Where a landing leg of a drone meets its skid, two pieces close round both tubes. Origin: the crossing of the tubes' axes, skid along x, leg along y.

- Skid: 18 mm outside, running through, with a 3.2 mm cross hole along z at the origin.
- Leg: 18 mm outside, 15 mm inside, square to the skid, its end at y = 13, with a 3.2 mm cross hole along z at y = 32.
- The leg must not push through onto the skid, and neither tube may turn or slide.
- Hard landings send 206 N up each leg.
- The joint has to go on after the legs stand, and come off with hand tools.
- Mud, water and pesticide.
- 1,600 pieces a year, two to a joint, and any piece must fit either side.

At 1,600 a year a mould pays, and one shape serving both sides needs only one. The joint parts in the plane of both tubes' axes. Every hole then runs along the mould's pull, and two plates without slides are enough. PA6-GF30 stands the landing load and the wet.

The saddles are 18 mm across, with walls of 3 mm round the skid and 2.8 mm round the leg. Each half stops 0.3 mm short of the parting plane, so the saddles bear on the tubes before the halves meet, and the screws grip the tubes across a 0.6 mm gap that stays open. The leg stands on a shoulder at y = 13, which leaves 4 mm of nylon between it and the skid.

M3 bolts through both cross holes stop the tubes turning and sliding. Raised pads bring their heads 12.5 mm from the parting plane, clear of the round backs. Two pinch screws at x ±15.5, y 20 sit in 3.7 mm lugs, which also brace the corner between the tubes. The lugs and the shell's ends have 3° of draft.

CAD program (CadQuery, mm):

```python
"""Tee shell. The leg comes down y and stands on a shoulder; a cross bolt passes through each tube."""

from math import radians, tan
import cadquery as cq

M3_CLEAR = 3.4
TUBE_D = 30
GEAR_D = 18
GEAR_WALL = 1.5
SHELL_WALL, SHELL_GAP, SHELL_LUG, SHELL_DRAFT, SHELL_FILLET = 3, 0.6, 4, 3, 1  # the gap stays open when the screws grip the tubes
TEE_H, TEE_L, TEE_SEAT, TEE_GUSSET, TEE_SCREW, TEE_PAD, TEE_LEG_BOLT = 46, 40, 13, (24, 36), (15.5, 20), 12.5, 32


def shell_ends(length):
    """The room between a shell's two drafted ends."""
    lean = TUBE_D * tan(radians(SHELL_DRAFT))
    return (
        cq.Workplane("XZ", origin=(0, 0, SHELL_GAP / 2))
        .polyline([(-length / 2, 0), (length / 2, 0), (length / 2 - lean, TUBE_D), (lean - length / 2, TUBE_D)])
        .close()
        .extrude(200, both=True)
    )


def tee_form():
    """A tee shell before its saddles and holes."""
    r, (low, high) = GEAR_D / 2 + SHELL_WALL, TEE_GUSSET
    leg = cq.Workplane("XZ").circle(r - 0.2).extrude(-2 * TEE_H)
    lug = (
        cq.Workplane("XY")
        .polyline([(TEE_L / 2 + 1, 0), (TEE_L / 2 + 1, low), (r - 2, high), (2 - r, high), (-TEE_L / 2 - 1, low), (-TEE_L / 2 - 1, 0)])
        .close()
        .extrude(SHELL_LUG, taper=SHELL_DRAFT)
    )
    pad = cq.Solid.makeCone(6, 3.6, TEE_PAD)
    pads = cq.Workplane("XY").pushPoints(TEE_BOLTS).eachpoint(lambda loc: pad.moved(loc), True)
    return (
        cq.Workplane("YZ")
        .circle(r)
        .extrude(TEE_L, both=True)
        .union(leg)
        .union(lug)
        .union(pads)
        .intersect(shell_ends(TEE_L))
        .intersect(shell_ends(2 * TEE_H).rotate((0, 0, 0), (0, 0, 1), 90))
        # where the lugs' tops meet the two tubes
        .edges("|X or |Y")
        .edges(cq.selectors.BoxSelector((-r - 5, r - 1, SHELL_LUG - 0.01), (r + 5, low + 1, SHELL_LUG + 0.01)))
        .fillet(SHELL_FILLET)
    )


TEE_HOLES = [(s * TEE_SCREW[0], TEE_SCREW[1]) for s in (1, -1)]
TEE_BOLTS = [(0, 0), (0, TEE_LEG_BOLT)]

r = GEAR_D / 2
saddle = cq.Workplane("YZ").circle(r).extrude(TEE_L, both=True)
socket = (
    cq.Workplane("XY")
    .polyline([(0, 0), (r - GEAR_WALL, 0), (r - GEAR_WALL, TEE_SEAT - 0.4), (r, TEE_SEAT), (r, TEE_H + 1), (0, TEE_H + 1)])
    .close()
    .revolve(360, (0, 0), (0, 1))
)
holes = cq.Workplane("XY").pushPoints(TEE_BOLTS + TEE_HOLES).circle(M3_CLEAR / 2).extrude(TEE_PAD + 1)

result = tee_form().cut(saddle).cut(socket).cut(holes)
```
